Lower half of a clip-in drone battery. Datum: aircraft centre at floor level, nose to -y, mm.
- Four pouch cells, 30 × 56 × 4.3, stacked flat, centre y 9.7. Nothing sharp may touch them.
- The pack rests at z 43.6 and lifts straight up.
- The aircraft's plug, 10.2 × 5.2 at (0, -24.5), stands up to z 50.4. A circuit board 31.2 wide and 1.2 thick stands behind it, from y -21.9 to -20.7, lower edge z 51.
- Keys 2.4 × 4 at y -11.5 and 32, up to z 46.5.
- Grooves 2.05 wide at y 7.3, from x ±17.5 to ±19.1, up to z 63. Their sides lean 0.6°, so they are only 1.64 wide at z 43.6; the top 2.5 is flared.
- Hooks 6 wide, x ±11.5 to ±14.9, up to z 47.6, hold it down at z 44.7 and draw inward 1.7. Their shanks end at x ±13.5; the rest is barb.
- Balance socket, 12 × 3.4, on the floor at y 41.2.
- A lid with its rim at z 63.4 closes it for good.
- Flame-retardant; 10,000 a year.

The hooks and keys reach up inside the pack, so the cells can't lie on the floor. Six ribs end at z 48, just above the hooks, and carry a film with the cells on it. A taller rib at the tail backs all four cells.

PC-ABS V0 resists flame and welds well. The walls are 1.1 mm and lean 1°, and everything runs upright, so the mould needs no slides. The floor is 1.1 mm too, which puts its upper face where the hooks hold.

The last of the six ribs stands at y 34.95, where it is also the rear wall of the rear key's pocket. At y 36.4, nearer the cells' ends, it would stand only 0.35 mm behind the pocket, and mould steel so thin and 3.3 mm deep would soon bend or break. The cells reach 2.2 mm past the rib, far less than the 9.9 mm that they span between the others. Each rail's outline starts at x 16, well inside the wall, because its foot is drawn in by 0.65 mm all round. Started at x 16.4, the foot would stand 0.1 mm off the wall at the floor, and only a feather of steel could form that cleft.

On each side a rail runs in the aircraft's groove, with a pointed foot to find it. It is 1.8 mm wide at the rim and narrows downward as the groove does. The plug enters a well with 0.3 mm of play and a 0.8 mm lead-in. The keys' pockets have only 0.1 mm at the sides, so they take side loads before the plug does. Lengthwise they have 0.4 mm, and the rails, with 0.125 mm, take the load. Slots hold the board upright.

A pointed ridge, 0.4 mm high, runs round the rim and melts into the lid in ultrasonic welding. Small ribs beside the plug give the fingers grip.

CAD program (build123d, mm):

```python
"""Pack tray."""

import functools
import math
from build123d import *

Z_SEAT = 42.6
WALL = 1.2
DRAFT = 0.6
PLAY = 0.2                            # on each face of the board in its slots, which add 0.1
PLUG_Y = -24.5
XT30 = (10.2, 5.2)
BOARD_T = 1.2
PACK_Z, PACK_WALL = Z_SEAT + 1, 1.1
PACK_FLOOR = PACK_Z + PACK_WALL
KEY = (2.4, 4)
KEY_YS = (-11.5, 32)
KEY_PLAY = 0.1
RAIL_X = 19
RAIL_Y = 7.3
RAIL_W = 1.8
RAIL_POINT = 2
CATCH_W = 6
CATCH_TRAVEL = 1.7
POST_IN = 11.5
POST_OUT = 13.5
PACK = [(13.5, -30), (17.3, -26.2), (17.3, 40.8), (13.5, 44.6)]
PACK_SPLIT = 63.4
DIRECTOR_H = 0.4                                                           # the energy director on the tray's rim
LINER_Z = 48
PACK_RIB_T, PACK_RIBS = 1.1, (-17, -6, 5, 16, 27, 34.95)                   # the last is also the rear wall of the rear key's pocket
END_RIB_Y, END_RIB_Z = 38.5, 63
GRIP_RIBS, GRIP_Z = (-24, -21, -18, -15, -12), 53                          # beside the plug
WELL_PLAY, WELL_LEAD, WELL_WALL = 0.3, 0.8, 1.1
BALANCE, BALANCE_Y = (12, 3.4, 6), 41.2
PACK_BOARD_Z = (51, 65.5)
PACK_BOARD_FACE = PLUG_Y + XT30[1] / 2
PACK_BOARD_Y = PACK_BOARD_FACE + BOARD_T
PACK_BOARD_MIDDLE = sum(PACK_BOARD_Z) / 2
BOARD_SLOT_X = 14.4


def paired(half):
    """A right half outline and its mirror image about x = 0."""
    return [*half, *[(-p[0], *p[1:]) for p in reversed(half)]]


def grown(points, grow):
    """The corners of an outline after its sides have moved outward by grow."""
    n = len(points)
    turn = math.copysign(1, sum(points[i - 1][0] * points[i][1] - points[i][0] * points[i - 1][1] for i in range(n)))
    out = []
    for i, p in enumerate(points):
        here = Vector(p[:2])
        a, b = (here - Vector(points[i - 1][:2])).normalized(), (Vector(points[(i + 1) % n][:2]) - here).normalized()
        corner = here + Vector(a.Y + b.Y, -a.X - b.X) * (turn * grow / (1 + a.dot(b)))
        radius = p[2] + grow * turn * math.copysign(1, a.cross(b).Z) if len(p) > 2 else 0
        out.append((corner.X, corner.Y, max(radius, 0.1)) if len(p) > 2 else (corner.X, corner.Y))
    return out


def outline(points, z=0):
    """A closed wire at height z; a corner with a third number is rounded."""
    stops = []
    for i, p in enumerate(points):
        here = Vector(p[0], p[1], z)
        a, b = ((Vector(q[0], q[1], z) - here).normalized() for q in (points[i - 1], points[(i + 1) % len(points)]))
        half, radius = math.radians(a.get_angle(b)) / 2, p[2] if len(p) > 2 else 0
        run = radius / math.tan(half)
        stops.append((here + a * run, here + (a + b).normalized() * (radius / math.sin(half) - radius) if radius else None, here + b * run))
    edges = []
    for (start, middle, end), (following, _, _) in zip(stops, stops[1:] + stops[:1]):
        edges += [Edge.make_three_point_arc(start, middle, end)] if middle else []
        edges.append(Edge.make_line(end, following))
    return Wire(edges)


def faceted(rows):
    """A solid of flat facets through rows of (z, corners)."""
    rings = [[Vector(p[0], p[1], z) for p in corners] for z, corners in rows]
    patches = [rings[0], rings[-1]]
    for low, high in zip(rings, rings[1:]):
        for i in range(len(low)):
            a, b, c, d = low[i - 1], low[i], high[i], high[i - 1]
            if abs((b - a).cross(c - a).normalized().dot(d - a)) < 1e-7:
                patches.append([a, b, c, d])
            else:
                patches += [[a, b, c], [a, c, d]] if a.X + b.X > 0 else [[a, b, d], [b, c, d]]
    return Solid(Shell([Face(Wire.make_polygon(p)) for p in patches])).fix().clean()


def tapered(points, z0, z1, angle=0.0, grow=0.0, at=None):
    """An outline drawn from z0 to z1. Its sides lean outward by angle on the way up, and are true to size at height at."""
    slope, at = math.tan(math.radians(angle)), z0 if at is None else at
    rows = [(z, grown(points, grow + slope * (z - at))) for z in (z0, z1)]
    if all(len(p) == 2 for p in points):
        return faceted(rows)
    if not angle:
        return Solid.extrude(Face(outline(rows[0][1], z0)), (0, 0, z1 - z0))
    return Solid.make_loft([outline(corners, z) for z, corners in rows], ruled=True)


def rectangle(x, y, width, length):
    return [(x - width / 2, y - length / 2), (x + width / 2, y - length / 2), (x + width / 2, y + length / 2), (x - width / 2, y + length / 2)]


SIDES = (1, -1)
QUARTERS = [(sx, sy) for sx in SIDES for sy in SIDES]


def rail_outline(side):
    """It starts well inside the wall, so that the rail's narrowed foot still meets it."""
    return rectangle(side * (RAIL_X - 1.5), RAIL_Y, 3, RAIL_W)


def tray_room():
    with BuildPart() as room:
        add(tapered(paired(PACK), PACK_FLOOR, PACK_SPLIT + 3, 1, -PACK_WALL, at=PACK_SPLIT))
        add([tapered(rectangle(0, y, 40, PACK_RIB_T), PACK_Z, LINER_Z, -DRAFT, at=LINER_Z) for y in PACK_RIBS], mode=Mode.SUBTRACT)      # they carry the liner
        add(tapered(rectangle(0, END_RIB_Y, 40, PACK_RIB_T), PACK_Z, END_RIB_Z, -DRAFT, at=END_RIB_Z), mode=Mode.SUBTRACT)         # it backs all four cells
        add([tapered(rectangle(0, y, KEY[0], KEY[1] + 2 * WELL_PLAY), PACK_Z, LINER_Z, -DRAFT, KEY_PLAY + WELL_WALL, at=LINER_Z) for y in KEY_YS], mode=Mode.SUBTRACT)
        add(tapered(rectangle(0, PLUG_Y - 1, XT30[0], XT30[1] + 2), PACK_Z, PACK_BOARD_Z[0], -DRAFT, WELL_PLAY + WELL_WALL, at=PACK_BOARD_Z[0]), mode=Mode.SUBTRACT)
        for side, way in QUARTERS:                                        # the board's slots
            y = PACK_BOARD_Y - BOARD_T / 2 + way * (BOARD_T / 2 + PLAY + 0.1 + WALL / 2)
            add(tapered(rectangle(side * (BOARD_SLOT_X + 2), y, 4, WALL), PACK_Z, PACK_BOARD_MIDDLE, -DRAFT, at=PACK_BOARD_MIDDLE), mode=Mode.SUBTRACT)
    return room.part


def pack_rail(side):
    """Its foot is pointed to find the groove."""
    shoulder, corners = PACK_Z + RAIL_POINT, rail_outline(side)
    return faceted([(PACK_Z, grown(corners, -0.65)), (shoulder, grown(corners, math.tan(math.radians(DRAFT)) * (shoulder - PACK_SPLIT))), (PACK_SPLIT, corners)])


def energy_director(z):
    """A ridge with a 60 degree point, all round the middle of the rim."""
    outer, inner = (tapered(paired(PACK), z, z + DIRECTOR_H, -30 * way, 0.02 * way - PACK_WALL / 2, at=z + DIRECTOR_H) for way in SIDES)
    return outer - inner


@functools.cache
def make_pack_tray():
    """Drawn as moulded: the energy director on its rim melts into the lid when they are welded."""
    with BuildPart() as tray:
        add(tapered(paired(PACK), PACK_Z, PACK_SPLIT, 1, at=PACK_SPLIT))
        add([tapered(rectangle(side * PACK[1][0], y, 0.8, 1.4), GRIP_Z, PACK_SPLIT, 1, at=PACK_SPLIT) for side in SIDES for y in GRIP_RIBS])
        add([pack_rail(side) for side in SIDES])
        add(tray_room(), mode=Mode.SUBTRACT)
        add(energy_director(PACK_SPLIT))
        latch_in, latch_out = POST_IN - CATCH_TRAVEL - 0.4, POST_OUT + 0.25
        windows = [rectangle(side * (latch_in + latch_out) / 2, 0, latch_out - latch_in, CATCH_W + 1.2) for side in SIDES] + [rectangle(0, BALANCE_Y, BALANCE[0] - 2, BALANCE[1] - 1.2)]
        add([tapered(w, PACK_Z - 1, PACK_FLOOR + 0.1) for w in windows], mode=Mode.SUBTRACT)
        add([tapered(rectangle(0, y, KEY[0], KEY[1] + 2 * WELL_PLAY), PACK_Z - 1, LINER_Z - WELL_WALL, -DRAFT, KEY_PLAY, at=PACK_FLOOR) for y in KEY_YS], mode=Mode.SUBTRACT)
        plug = rectangle(0, PLUG_Y, *XT30)
        add(tapered(plug, PACK_Z - 1, PACK_BOARD_Z[0] + 0.1, -DRAFT, WELL_PLAY, at=PACK_BOARD_Z[0]), mode=Mode.SUBTRACT)
        add(tapered(plug, PACK_Z, PACK_Z + 2 * WELL_LEAD, -30, WELL_PLAY + WELL_LEAD), mode=Mode.SUBTRACT)
    return tray.part


result = make_pack_tray()
```
